The elbow of a robot arm hangs in a fork: a reducer in one prong drives it and alone places it sideways, and this part carries it in the other prong. Measured inward from that prong's outer face, the prong is 6 mm thick with a Ø87 bore and twelve M4 threads on Ø100, and a 65 × 85 × 10 mm ball bearing in the elbow begins at 8.5 mm and needs 1 mm of end play. The bearing's inner ring is 70 mm across at its shoulder.

A cable bundle goes through the middle in a flanged plastic bush, Ø60 outside and 24 mm long under its flange, which is pressed in from outside. Expect about 1.6 kN across the bearing and 270° of swing. The part must come out again for service. Yearly need: 500.

The bush fixes the bore at 60 mm and the bearing fixes the seat at 65, so only 2.5 mm of wall is left between them. That calls for steel. I turn it from C45 and zinc-plate it. The stress stays tiny: 1.6 kN acts 6 mm from the root of the seat, and over a section modulus of about 7,400 mm³ that is 1.3 MPa.

Spigot, seat and bore are turned in one chucking, so they run true to each other. A 110 mm flange, 6 mm thick, takes the twelve screws. The spigot is 0.16 mm under the prong's bore: the journal can find the reducer's axis before it is clamped.

A 70 mm shoulder, as wide as the inner ring's, ends at 7.5 mm, which leaves the bearing its 1 mm. The seat runs on to 18.5 mm, the bearing's far side. It is a push fit, so the journal can be drawn out.

The model, in FreeCAD:

```python
"""J3 journal."""

import math
import FreeCAD as App
import Part
from FreeCAD import Vector

LEAD = 0.5  # lead-in chamfers
CLEAR = {3: 3.4, 4: 4.5, 5: 5.5, 6: 6.6, 8: 9, 10: 11}

GEAR3_FLANGE = (110, 6, 100, 12, 4)  # diameter, thickness, bolt circle, screws, thread
GEAR3_BODY = 87
BEARING3 = (65, 85, 10)  # 6813
FLOAT = 1  # end play of the support bearings
ALIGN = 0.16  # play of the journals and the J2 hub in their cheeks: they find the reducer's axis before their screws are tightened
LINER3 = (55, 60, 26, 68, 2)  # plastic bush on which the harness slides in the journal: bore, outside, length, flange, its thickness
PRONG_IN = 53
J3_SEAT = 59
ELBOW_HALF = 50.5


def eased(profile):
    """The points of a profile in which a third number chamfers that corner."""
    points = []
    for k, (r, z, *size) in enumerate(profile):
        here = Vector(r, 0, z)
        if size:
            for j in (k - 1, k + 1):
                r2, z2 = profile[j % len(profile)][:2]
                points.append(here + (Vector(r2, 0, z2) - here).normalize() * size[0])
        else:
            points.append(here)
    return points


def around(d, n, start=0.0):
    return [(d / 2 * math.cos(a := math.radians(start + 360 * k / n)), d / 2 * math.sin(a)) for k in range(n)]


def journal_profile(flange, spigot, bearing, start, bore, cheek):
    """A hollow journal. z = 0 is where its flange seats on the cheek, and the bearing begins at start. The spigot is wider than the inner ring and ends with the cheek."""
    r, seat, collar, reach = (spigot - ALIGN) / 2, bearing[0] / 2, start - FLOAT, start + bearing[2]
    return [
        (bore / 2, -flange[1], 1),
        (flange[0] / 2, -flange[1], LEAD),
        (flange[0] / 2, 0),
        (r, 0),
        (r, cheek, 0.3),
        (seat + 2.5, cheek),
        (seat + 2.5, collar),
        (seat, collar),
        (seat, reach, LEAD),
        (bore / 2, reach, 0.8),
    ]


points = eased(journal_profile(GEAR3_FLANGE, GEAR3_BODY, BEARING3, J3_SEAT - ELBOW_HALF, LINER3[1], J3_SEAT - PRONG_IN))
section = Part.Face(Part.makePolygon(points + points[:1]))
piece = section.revolve(Vector(0, 0, 0), Vector(0, 0, 1), 360)

# flange holes
diameter, thickness, circle, screws, thread = GEAR3_FLANGE
holes = [
    Part.makeCylinder(CLEAR[thread] / 2, thickness + 1, Vector(x, y, -thickness - 0.5))
    for x, y in around(circle, screws)
]

result = piece.cut(holes)
Part.show(result)
```
